This is the moving half of a folding-boom hinge on a drone. Datum: the fork's centre; u runs outward along the boom, v toward the side it folds to, in mm.

- Boom: tube 25 outside, 23 inside, starting at u = 46, with 3 mm cross holes along v at u = 76.25.
- Locked, the boom's root lies in a 25.1 mm cradle from u = 36 to 73, open toward v. The cradle then takes the flight loads.
- Pivot: an upright 5 mm screw at (26, 24), in a fork slot 13 high. A washer stands 0.5 proud of the slot's floor, and a sprung bush presses from above. The slot's back is at u = 19.2, its inner side at v = 16.3.
- The boom folds 103° and must stop there.
- A 14 mm plug is drawn through at assembly; an 11 mm cable conduit stays.

Unlocked, someone may lean on the motor with 50 N, 399 from the pivot. 400 a year.

The pivot stands 24 mm beside the boom, because the root has to drop sideways into its cradle. So the piece is a hollow root with a cranked lug that reaches back to the screw.

The lug is 12 mm thick, which leaves room for the washer in the 13 mm slot. Its eye has a 6.5 mm radius and clears the slot's back by 0.3 mm. A hand on the motor brings 50 N × 0.399 m = 20 N m. Across the eye, 8 × 12²/6 = 192 mm³ then sees about 104 MPa. The crank also twists and sees more, hence 7075-T6. The lug's heel meets the slot's back at 103° as the stop.

A 22.9 mm spigot, 38 mm long, is bonded into the boom and drilled for the 3 mm pins. The 19 mm bore passes the plug, and its chamfered mouths spare the conduit.

It is milled from both ends and then round the lug.

The model, in build123d:

```python
"""Hinge half. x is u, y is v."""

import math
from build123d import *

LEAD_IN = 0.5
PIVOT = (26, 24)
PIVOT_D = 5
FOLD = 103
LUG_T = 12
LUG_EYE = 6.5
LUG_PLAY = 0.3
MOUTH = (1.5, 1, 0.6)
STUB_END = 73
BOOM_D, BOOM_WALL, BOOM_START, ROOT_START, ROOT_END, ROOT_BORE = 25, 1, 46, 36.5, 84, 19  # the boom is ground to h8
THRUST_END = 79.5  # a ring bonded round the boom has its thick part from the cradle's end, STUB_END, to here
ROOT_PIN, ROOT_PIN_U = (3, 6), (STUB_END + THRUST_END) / 2  # two spring pins locate ring, boom and hinge half on each other


def polar(r, angle):
    return r * math.cos(math.radians(angle)), r * math.sin(math.radians(angle))


def turned(point, angle):
    c, s = polar(1, angle)
    return point[0] * c - point[1] * s, point[0] * s + point[1] * c


def outline(*points):
    """A face within straight lines."""
    with BuildSketch() as face:
        with BuildLine():
            Polyline(*points, close=True)
        make_face()
    return face.sketch


def spun(*points):
    """A solid of revolution about z, from (radius, z) corners."""
    return revolve(Plane.XZ * outline(*points), Axis.Z, mode=Mode.PRIVATE)


def rod(d, a, b):
    a, b = Vector(a), Vector(b)
    return Solid.make_cylinder(d / 2, (b - a).length, Plane(a, z_dir=b - a))


ALONG = Location(Plane((0, 0, 0), x_dir=(0, 1, 0), z_dir=(1, 0, 0)))  # lays a piece's z along x, with its y up


def lug_plan():
    """The cranked lug, in u and v. Its heel meets the back of the fork's slot when the boom is folded."""
    heel = Vector(PIVOT) + Vector(turned((-LUG_EYE - LUG_PLAY, 6), -FOLD))
    inner = PIVOT[1] - LUG_EYE
    with BuildSketch() as plan:
        with BuildLine():
            Polyline((PIVOT[0], inner), (ROOT_START, inner), (ROOT_START, 0), (BOOM_START, 0), (BOOM_START, inner), heel)
            back = Vector(PIVOT) + Vector(polar(LUG_EYE, 180 - FOLD + 3))
            Line(heel, back)
            ThreePointArc(back, (PIVOT[0] - LUG_EYE, PIVOT[1]), (PIVOT[0], inner))
        make_face()
        fillet(plan.vertices().sort_by_distance((ROOT_START, inner, 0))[0], 2.6)
    return plan.sketch


SPIGOT_D = BOOM_D - 2 * BOOM_WALL - 0.1


def lug_root(reach):
    """The collar and the lug as far as v = reach, seen along the boom."""
    with BuildSketch() as root:
        Circle(BOOM_D / 2)
        Rectangle(reach, LUG_T, align=(Align.MIN, Align.CENTER))
        fillet(root.vertices().filter_by_position(Axis.X, 1, BOOM_D / 2), 4.2)
    return root.sketch


with BuildPart() as half:
    extrude(Plane.YZ.offset(ROOT_START) * lug_root(PIVOT[1] - LUG_EYE), amount=BOOM_START - ROOT_START)
    add(ALONG * spun((0, BOOM_START), (SPIGOT_D / 2, BOOM_START), (SPIGOT_D / 2, ROOT_END - LEAD_IN), (SPIGOT_D / 2 - LEAD_IN, ROOT_END), (0, ROOT_END)))
    extrude(lug_plan(), amount=LUG_T / 2, both=True)
    add(ALONG * spun((0, ROOT_START), (ROOT_BORE / 2 + MOUTH[0], ROOT_START), (ROOT_BORE / 2, ROOT_START + MOUTH[0]), (ROOT_BORE / 2, ROOT_END - MOUTH[2]), (ROOT_BORE / 2 + MOUTH[2], ROOT_END), (0, ROOT_END)),
        mode=Mode.SUBTRACT)
    add(rod(ROOT_PIN[0], (ROOT_PIN_U, -BOOM_D, 0), (ROOT_PIN_U, BOOM_D, 0)), mode=Mode.SUBTRACT)
    with Locations((*PIVOT, LUG_T / 2)):
        Hole(PIVOT_D / 2)

result = half.part
```
